A viscometer's needle shaft stands in a jewel, yet its torque must reach the spindle hanging below that jewel. This part carries the torque round it. Datum: spindle axis, z = 0 at the jewel's top.

- Needle shaft: 1.98 mm, coming down from above to its point at z −0.9. It has a flat for an M2 set screw at z 4.5, facing front.
- Coupling below: 3.05 mm knurled peg, z −10 to −5.5, pressed in.
- Jewel holder: lower arm z −3.5 to 0, corners 6.0 mm from the axis on this part's side; its upright is opposite, 7 to 11 mm out. Its upper arm, from z 7.5, must stop this part after 1 mm of lift.
- Swing against the holder: 80° one way, 5° the other.
- Housing: 13 mm radius, floor at z −16.
- A flag above balances 14 g mm.
- Worst torque 70 N mm; 1,500 a year.

The shape is a C: an arm above the jewel, an arm below, and an upright beside it. I mill it from aluminium, because its weight rests on the jewel and its upright is off-centre. It weighs about 3.4 g and is out of balance by some 15 g mm, which the flag nearly cancels.

The upright lies 7 to 11 mm from the axis and is 8 mm wide. Its inner face clears the holder's corners by 1 mm, and its outer corners, at 11.7 mm, clear the housing by 1.3 mm. Over the whole swing the two uprights stay apart.

The upper arm is 4 mm thick and ends at z 6.5, which leaves exactly the 1 mm of lift. The lower arm is 4.5 mm thick, the length of the coupling's peg, and starts 2 mm under the holder.

The 2 mm and 3 mm holes are made in one set-up. If they were out of line, the spindle would wobble.

The part in build123d (millimetres):

```python
"""Spindle crank. Here z = 0 lies 10 mm above the jewel's top, so every height is 10 mm less than in the brief."""

from build123d import *

UP = (0, 0, 1)
DOWN = (0, 0, -1)
FORE = (0, -1, 0)
PIVOT_LIFT = 1
JEWEL_D = 3
JEWEL_Z = -10
JEWEL_H = 2.5
JEWEL_FLOOR = 1
NEEDLE_D = 2
CRANK_W, CRANK_WEB, CRANK_NOSE = 8, (7, 11), 4.5
JEWEL_CRANK = (JEWEL_Z - JEWEL_H - JEWEL_FLOOR, JEWEL_Z, -2.5, 2.5)  # faces of the two arms, from below
SPINDLE_CRANK = (-20, -15.5, -7.5, JEWEL_CRANK[2] - PIVOT_LIFT)


def bore(at, way, d, depth, point=False):
    add(Solid.make_cylinder(d / 2, depth, Plane(at, z_dir=way)), mode=Mode.SUBTRACT)
    if point:
        add(Solid.make_cone(d / 2, 0, 0.3 * d, Plane(Vector(at) + Vector(way) * depth, z_dir=way)), mode=Mode.SUBTRACT)


def crank(faces):
    """A C that reaches round the axis on its +x side."""
    bottom, lower, upper, top = faces
    with BuildSketch(Plane.XZ) as side:
        with Locations((-CRANK_NOSE, bottom)):
            Rectangle(CRANK_NOSE + CRANK_WEB[1], top - bottom, align=Align.MIN)
        with Locations((CRANK_WEB[0], lower)):
            Rectangle(2 * CRANK_WEB[1], upper - lower, align=(Align.MAX, Align.MIN), mode=Mode.SUBTRACT)
    extrude(side.sketch, CRANK_W / 2, both=True)


with BuildPart() as part:
    crank(SPINDLE_CRANK)
    bore((0, 0, sum(SPINDLE_CRANK[2:]) / 2), FORE, 2, CRANK_W)
    bore((0, 0, SPINDLE_CRANK[2]), UP, NEEDLE_D, CRANK_W)
    bore((0, 0, SPINDLE_CRANK[1]), DOWN, JEWEL_D, CRANK_W)

result = part.part
```
